The tool flange of a welding robot runs in two angular contact bearings, 60 x 78 x 10 mm, set back to back. They must be preloaded with about 350 N, so that the torch doesn't tilt, and no one should have to adjust them at assembly.

Requirements for the ring between their outer rings, with the first bearing's inner side face as datum:
- The inner rings are drawn together onto a finished spacer, 65 mm outside and exactly 12.00 mm long.
- The bearings give that preload when the outer rings are held 0.02 mm further apart than the inner ones.
- The housing's bore is 78 mm.
- The inner spacer turns at up to 1,070°/s and must not be touched.
- 300 a year.

Length does the whole job here. The ring is 12.02 mm long, 0.02 mm more than the inner spacer. When the inner rings are pulled up to their stop, that difference becomes the preload, with no nut to set.

Turning alone doesn't hold a hundredth reliably. So the ring is turned from C45 tube and its end faces are ground to the inner spacer's length plus 0.02 mm.

The outside is 77.9 mm, which slides into the 78 mm bore with 0.1 mm of play; the bearings do the centring. The bore is 70 mm and stays 2.5 mm clear of the turning spacer all round. That leaves a wall of 3.95 mm, which bears on the outer rings only. Small chamfers on all four edges keep burrs off the ground faces.

The model, in build123d:

```python
"""Bearing spacer."""

import math
from build123d import *

PITCH = {3: 0.5, 4: 0.7, 5: 0.8, 6: 1, 8: 1.25, 10: 1.5, 12: 1.75, 14: 2}
CLEAR = {3: 3.4, 4: 4.5, 5: 5.5, 6: 6.6, 8: 9, 10: 11, 12: 13.5, 14: 15.5}
SINK = 2.24  # ISO 10642 head, in thread diameters
DRILL_POINT = 140
LEAD = 0.5
NOTCH_W, NOTCH_DEPTH, NOTCH_L = 2, 1.5, 8  # a zero mark's slot; this ring has none
WAYS = {"+X": (1, 0, 0), "-X": (-1, 0, 0), "+Y": (0, 1, 0), "-Y": (0, -1, 0), "+Z": (0, 0, 1), "-Z": (0, 0, -1)}
PRELOAD = 0.02  # by which the spacer between two outer rings is longer than that between the inner rings
BEARING_GAP = 12
BEARING_SPACER = [(35, 0, 0.3), (38.95, 0, LEAD), (38.95, BEARING_GAP + PRELOAD, LEAD), (35, BEARING_GAP + PRELOAD, 0.3)]


def outline(points):
    """The corners of a turned outline; a third number chamfers its corner."""
    out = []
    for before, (r, z, *edge), after in zip(points[-1:] + points[:-1], points, points[1:] + points[:1]):
        for other in (before, after) if edge else ():
            step = edge[0] / math.hypot(other[0] - r, other[1] - z)
            out.append((r + (other[0] - r) * step, z + (other[1] - z) * step))
        out += [] if edge else [(r, z)]
    return out


def half_section(plane):
    return Plane(plane.origin, plane.x_dir, -plane.y_dir)


def turned(points, plane=Plane.XY, mode=Mode.ADD):
    """Revolves a (radius, height) outline about the plane's normal."""
    with BuildSketch(half_section(plane)) as section:
        Polygon(*outline(points))
    return revolve(section.sketch, Axis(plane.origin, plane.z_dir), mode=mode)


def drill(*patterns):
    """Cuts hole patterns; a blind thread's core hole runs three pitches deeper and ends in the drill's point."""
    for h in patterns:
        r, wide, sunk = h.size / 2, h.counterbore[0] / 2, h.counterbore[1]
        if h.kind == "sunk":
            top, r = SINK * h.size / 2, CLEAR[h.size] / 2
            wall = [(top + 1, 1), (r, r - top), (r, -h.depth)]
        elif wide:
            wall = [(wide, 0), (wide, -sunk), (r, -sunk), (r, -h.depth)]
        else:
            wall = [(r, 0), (r, -h.depth)]
        end = -h.depth
        if h.kind == "tapped" and not h.through:
            core, end = (h.size - PITCH[h.size]) / 2, -h.depth - 3 * PITCH[h.size]
            wall += [(core, -h.depth), (core, end)]
            end -= core / math.tan(math.radians(DRILL_POINT / 2))
        with BuildPart(mode=Mode.PRIVATE) as tool:
            turned([(0, wall[0][1]), *wall, (0, end)])
        add([h.plane.location * Pos(x, y) * tool.part for x, y in h.points], mode=Mode.SUBTRACT)


def notch(*marks):
    for m in marks:
        with BuildSketch(Plane(m.at(NOTCH_L / 2), WAYS[m.way], m.plane.z_dir)) as slot:
            SlotOverall(NOTCH_L, NOTCH_W)
        extrude(slot.sketch, -NOTCH_DEPTH, mode=Mode.SUBTRACT)


def lathe_piece(points, *patterns, marks=()):
    with BuildPart() as part:
        turned(points)
        drill(*patterns)
        notch(*marks)
    return part.part


result = lathe_piece(BEARING_SPACER)
```
